- Holds a distance sensor that looks through a horizontal deck at the floor ahead, to detect stairs.
- Datum: a point on the deck's top face; y points ahead.
- Sensor: barrel M12 × 1, 45 long, 15 g. The centre of its face is 2 above the datum, and it looks ahead and 45 degrees down. The floor is 294 below the face.
- Deck: 4 mm plate with a round-ended slot, 26 along y by 15, centred at y 5. Tapped M4 holes at x ±15.5, y 7.
- Liquid spilt on the deck must not run through the slot.
- The aim must hold under driving shocks: one degree moves the spot on the floor by 10 mm.
- Disinfectant mist, indoors.
- Quantity: 1,200 a year.

A slanting thread over a hollow hood would need a mould with an unscrewing core. At 1,200 a year I print it in PA12 powder, thread included.

The hood is a round-ended box, 31 × 20 and 10 high, with 2.5 mm walls. Its hollow matches the deck's slot, so nothing narrows the view, and its rim gives 2.5 mm of width for a bed of sealant against spilt liquid.

The boss rises from it at 45 degrees, 18 mm across. Its first 12 mm are bored to 13, so the sensor passes freely; the next 12 mm carry the thread. That is one diameter of engagement, and puts the thread near the middle of the 45 mm barrel. The boss's end face is square to the axis, so a lock nut can hold the setting.

Two ears, 4 mm thick with 4.5 mm holes, take the screws on either side of the slot, so the aim does not rest on the sealant.

CAD program (build123d, mm):

```python
"""Floor sensor bracket. A hood, bedded in sealant over a slot of the deck; the sensor screws into its boss (M12 x 1), and looks toward +y and down."""

from build123d import *

def pair(x, y):
    return [(-x, y), (x, y)]


WALL = 3  # of the boss, round the thread
CLEAR = {3: 3.4, 4: 4.5, 5: 5.5, 6: 6.6}  # clearance holes, ISO 273
CLIFF_RISE = 2
CLIFF_DIP = 45
CLIFF_D = 12
CLIFF_SLOT, CLIFF_SLOT_Y, CLIFF_WALL, CLIFF_HOOD_H, CLIFF_THREAD, CLIFF_EAR, CLIFF_SCREWS = (26, 15), 5, 2.5, 10, (12, 24), 4, pair(15.5, 7)


def holes(diameter, places):
    """Round holes in the sketch that is being drawn."""
    with Locations(*places):
        Circle(diameter / 2, mode=Mode.SUBTRACT)


CLIFF_EYE = Pos(0, 0, CLIFF_RISE) * Rot(90 - CLIFF_DIP, 0, 0)  # on the sensor's face, z toward its tail
MIN_Z = (Align.CENTER, Align.CENTER, Align.MIN)

start, end = CLIFF_THREAD
with BuildPart() as part:
    with BuildSketch():
        with Locations((0, CLIFF_SLOT_Y)):
            SlotOverall(CLIFF_SLOT[0] + 2 * CLIFF_WALL, CLIFF_SLOT[1] + 2 * CLIFF_WALL, rotation=90)
    extrude(amount=CLIFF_HOOD_H)
    with BuildSketch():
        SlotCenterPoint((0, CLIFF_SCREWS[1][1]), CLIFF_SCREWS[1], 10)
        holes(CLEAR[4], CLIFF_SCREWS)
    extrude(amount=CLIFF_EAR)
    with BuildSketch(Plane(CLIFF_EYE)):
        Circle(CLIFF_D / 2 + WALL)
    extrude(amount=end)
    split(bisect_by=Plane.XY)
    with BuildSketch():
        with Locations((0, CLIFF_SLOT_Y)):
            SlotOverall(*CLIFF_SLOT, rotation=90)
    extrude(amount=CLIFF_HOOD_H - CLIFF_WALL, mode=Mode.SUBTRACT)
    with Locations(CLIFF_EYE):
        Cylinder(CLIFF_D / 2 + 0.5, start, align=MIN_Z, mode=Mode.SUBTRACT)
        Cylinder(CLIFF_D / 2, end, align=MIN_Z, mode=Mode.SUBTRACT)

result = part.part
```
